At the rear end of a caulking gun's 7.94 mm steel rod, the user needs something to haul the rod back with two fingers, at up to 100 N, and to hang the gun from a rail up to 20 mm thick. The rod enters it by 19.5 mm and has a groove 2 mm wide and 6.4 mm across, starting 2.5 mm from its end, and a knurl from 6 to 14 mm from its end to keep the hook from turning; the whole may span 100 mm at most across the rod's axis, as the rod can turn. It meets rain, sealant and drops on site, and 100,000 a year are wanted.

Two fingers pull evenly if there is one arm on each side of the rod, so the hook is shaped like an anchor, 85 mm across. Each arm is a forward-facing saddle with 12 mm radii, which suits a finger and takes the 20 mm rail.

It is moulded in glass-filled nylon, PA6-GF30, straight over the rod's tail. The nylon fills the groove and the knurl: the groove holds the hook endways and the knurl stops it turning, without a screw or pin. At 100 N the groove's shoulder sees only 6 MPa.

A solid hub and solid arms would cool slowly and sink. So the hub is cored behind the rod by an 11 mm recess, and each arm is a broad band backed by a 4.4 mm flank. The band narrows from about 9 mm wide at the hub toward 6 mm at the tip. Arm edges are rounded to 2 mm for the fingers. The arms part on their middle plane, and a slide pulls the recess out to the rear.

The model, in FreeCAD:

```python
"""Hook.

z = 0 lies in the hub, 4 in front of the rod's tail; +Z points forward along the rod.
HOOK_Z, ROD_FRONT and ROD_REAR are places along the gun.
"""

import math

import FreeCAD as App
import Part
from FreeCAD import Vector

DRAFT = 2
MOULD_DRAFT = 0.7           # bores and ribs of the mouldings
ROD_D = 7.938               # 5/16 in bar, the nearest stock to 8
ROD_FRONT, ROD_REAR = 226, -91
ROD_L = ROD_FRONT - ROD_REAR
STUD_D = 5
STUD_L = 13.5
TIP_CHAMFER = 0.6
LEAD_IN, LEAD_IN_L = 0.6, 1                 # cone at the rod's front end, far from the hook
GROOVE_Z = 2.5
GROOVE_D = 6.4
GROOVE_W = 2
HOOK_Z = -87
HUB_FRONT = 15.5
HUB_REAR = -18.5
HUB_FRONT_D = 15.5
HUB_REAR_D = 16.5
RECESS_D = 11               # cores the hub behind the rod
SADDLE_ROOT_HALF, SADDLE_TIP_HALF, FLANK_HALF, ARM_EDGE = 5, 3, 2.2, 2
SADDLE = [(1, 11, 0), (7, 11, 0), (8.3, -11.5, 12), (32.7, -11.5, 12), (36.8, 6.8, 2.9), (43.4, 5.8, 2.9), (36.3, -16, 16),
          (4, -16, 16.5), (1, 5, 0)]
FLANK = [(3, -4, 0), (18, -14.5, 12), (32.7, -11.3, 10), (37.3, 3, 2.2), (42.1, 2, 2.2), (36.3, -23.8, 24), (10.5, -22.5, 3),
         (6.5, -16.5, 0), (3, -16.5, 0)]

ORIGIN = Vector(0, 0, 0)
X_AXIS, Y_AXIS, Z_AXIS = Vector(1, 0, 0), Vector(0, 1, 0), Vector(0, 0, 1)


def outline(corners, y=0):
    """A closed outline of (x, z, radius) corners, the first of them sharp."""
    points = [Vector(c[0], y, c[1]) for c in corners]
    edges = []
    last = points[0]
    for i in range(1, len(corners)):
        p, r = points[i], corners[i][2]
        if not r:
            edges.append(Part.LineSegment(last, p).toShape())
            last = p
            continue
        back = (points[i - 1] - p).normalize()
        ahead = (points[(i + 1) % len(points)] - p).normalize()
        half_angle = back.getAngle(ahead) / 2
        tangent = r / math.tan(half_angle)
        start, end = p + back * tangent, p + ahead * tangent
        middle = p + (back + ahead).normalize() * (r / math.sin(half_angle) - r)
        edges.append(Part.LineSegment(last, start).toShape())
        edges.append(Part.Arc(start, middle, end).toShape())
        last = end
    edges.append(Part.LineSegment(last, points[0]).toShape())
    return Part.Wire(edges)


def inset(corners, distance):
    """The corners of a clockwise outline, moved inwards with concentric arcs."""
    points = [Vector(c[0], c[1], 0) for c in corners]
    moved = []
    for i, (x, y, r) in enumerate(corners):
        a = (points[i] - points[i - 1]).normalize()
        b = (points[(i + 1) % len(points)] - points[i]).normalize()
        scale = distance / (1 + a.dot(b))
        radius = r + math.copysign(distance, a.cross(b).z) if r else 0
        moved.append((x + scale * (a.y + b.y), y - scale * (a.x + b.x), radius))
    return moved


def slab(corners, half, edge=0.0, angle=DRAFT):
    """An outline drawn from the parting plane to both sides, with draft and rounded edges."""
    root = outline(corners)
    tip = outline(inset(corners, half * math.tan(math.radians(angle))), -half)
    part = Part.makeLoft([root, tip], True, True)
    if edge:
        part = part.makeFillet(edge, [e for e in part.Edges if e.CenterOfMass.y < 0.01 - half])
    return part.fuse(part.mirror(ORIGIN, Y_AXIS))


def make_rod():
    """z = 0 is its tail. The knurl is not drawn."""
    r, stud, tip = ROD_D / 2, STUD_D / 2, ROD_L + STUD_L
    profile = [(0, 0), (r, 0),
               (r, GROOVE_Z), (GROOVE_D / 2, GROOVE_Z),
               (GROOVE_D / 2, GROOVE_Z + GROOVE_W), (r, GROOVE_Z + GROOVE_W),
               (r, ROD_L - LEAD_IN_L), (r - LEAD_IN, ROD_L), (stud, ROD_L),
               (stud, tip - TIP_CHAMFER), (stud - TIP_CHAMFER, tip), (0, tip), (0, 0)]
    wire = Part.makePolygon([Vector(x, 0, z) for x, z in profile])
    return Part.Face(wire).revolve(ORIGIN, Z_AXIS, 360)


def hook_insert():
    """The rod, as it lies in the hook."""
    return make_rod().translated(Vector(0, 0, ROD_REAR - HOOK_Z))


def hook_recess():
    front = ROD_REAR - HOOK_Z
    rear_r = RECESS_D / 2 + (front - HUB_REAR) * math.tan(math.radians(MOULD_DRAFT))
    return Part.makeCone(rear_r, RECESS_D / 2, front - HUB_REAR, Vector(0, 0, HUB_REAR))


plan = Part.Face(Part.makePolygon([
    Vector(0, SADDLE_ROOT_HALF, -30), Vector(45, SADDLE_TIP_HALF, -30),
    Vector(45, -SADDLE_TIP_HALF, -30), Vector(0, -SADDLE_ROOT_HALF, -30),
    Vector(0, SADDLE_ROOT_HALF, -30),
])).extrude(Vector(0, 0, 60))
hub = Part.Face(outline([(0, HUB_FRONT, 0), (HUB_FRONT_D / 2, HUB_FRONT, 0.8), (HUB_REAR_D / 2, HUB_REAR, 0.8),
                         (0, HUB_REAR, 0)])).revolve(ORIGIN, Z_AXIS, 360)

saddle = slab(SADDLE, SADDLE_ROOT_HALF + 1, angle=1).common(plan)
saddle = saddle.makeFillet(ARM_EDGE, [e for e in saddle.Edges
                                      if abs(e.CenterOfMass.y) > SADDLE_TIP_HALF and e.CenterOfMass.x > 4.5])
arm = saddle.fuse(slab(FLANK, FLANK_HALF, ARM_EDGE))

hook = hub.fuse(arm).fuse(arm.mirror(ORIGIN, X_AXIS))
hook = hook.cut(hook_insert()).cut(hook_recess()).removeSplitter()

result = hook
Part.show(result)
```
